Please design the piston that drives a truck's steering rod. Its front face is the datum.

It runs in a 60 mm honed bore between two fixed faces 246 mm apart and may stop against either; we need at least 180 mm of travel. An oil recess in the bore ends 16.5 mm from the front fixed face, and another starts 7.5 mm short of the rear one. No seal or band may run over them, and oil must still get in at both ends of travel.

A 28 mm rod enters from the front with an M20 x 1.5 stub 22 mm long. A second 28 mm rod enters from the rear with an 11 mm stub of the same thread. Oil must not leak from one side to the other.

Pressure is 150 bar on either side. The front rod pushes with 39 kN and pulls with 37; oil behind its stub can raise the pull on the thread to 46 kN. Quantity: 4,000 a year.

C45 is strong enough for the threads and turns well; bands and seals keep it off the bore, so it needs no hardening. It is 46 mm long, which leaves 200 mm of travel.

Only the middle, from 15 to 34 mm, comes near the bore, at 59.6 mm diameter. The ends are cut down to 53 mm and 52 mm so that oil can flow in behind a stopped piston. The guide band's groove starts at 18 mm, past the front recess. The seal's groove ends 15.3 mm from the rear face, well clear of the other.

One M20 x 1.5 thread runs right through the core, from 3 to 37 mm, with a shoulder at each end. The rods can be tightened hard against these, and the preload must stay above 46 kN at the front. The 28 mm counterbores, 3 mm deep in front and 9 mm at the rear, keep the rods in line. The rear one has a groove for a 2.5 mm O-ring, which closes the leak path through the thread.

The model, in CadQuery:

```python
"""Steering piston."""

import cadquery as cq

BORE = 60
FIT = 0.1
ROD_D = 28
GAP = 0.4
BAND_T = 1.5
BAND_W = 5.6
PISTON_L = 46
PISTON_THREAD = 20
ROD_SEAT = 3
TAIL_SEAT = 37
PISTON_OUT = [(52, 0), (53, 0.5), (53, 13), (BORE - GAP, 15), (BORE - GAP, 34), (52, 36), (52, PISTON_L - 0.5), (51, PISTON_L)]
PISTON_IN = [(ROD_D + 1, 0), (ROD_D, 0.5), (ROD_D, ROD_SEAT), (PISTON_THREAD + 0.5, ROD_SEAT), (PISTON_THREAD, ROD_SEAT + 0.25),
             (PISTON_THREAD, TAIL_SEAT), (ROD_D, TAIL_SEAT), (ROD_D, PISTON_L - 0.5), (ROD_D + 1, PISTON_L)]
PISTON_BAND_GROOVE, PISTON_SEAL_GROOVE = (BORE - FIT - 2 * BAND_T, 18, BAND_W), (49, 26.5, 4.2)
PISTON_O_GROOVE = (31.9, TAIL_SEAT + 3.5, 3.4)
PIN_HOLE, PIN_DEPTH, PIN_CIRCLE, PINS = 5, 6, 42, 4  # holes for a tubular pin spanner, slid over the rod, that turns the piston


def band(d, z, width, to):
    """The ring of a groove, from one diameter to another."""
    return cq.Workplane("XY", origin=(0, 0, z)).circle(max(d, to) / 2).circle(min(d, to) / 2).extrude(width)


piston = (
    cq.Workplane("XZ")
    .polyline([(d / 2, z) for d, z in PISTON_OUT + PISTON_IN[::-1]])
    .close()
    .revolve(360, (0, 0, 0), (0, 1, 0))
)
for groove in (PISTON_BAND_GROOVE, PISTON_SEAL_GROOVE):
    piston = piston.cut(band(*groove, BORE))
piston = piston.cut(band(*PISTON_O_GROOVE, ROD_D))

pins = cq.Workplane("XY").polarArray(PIN_CIRCLE / 2, 0, 360, PINS).circle(PIN_HOLE / 2).extrude(PIN_DEPTH)

result = piston.cut(pins)
```
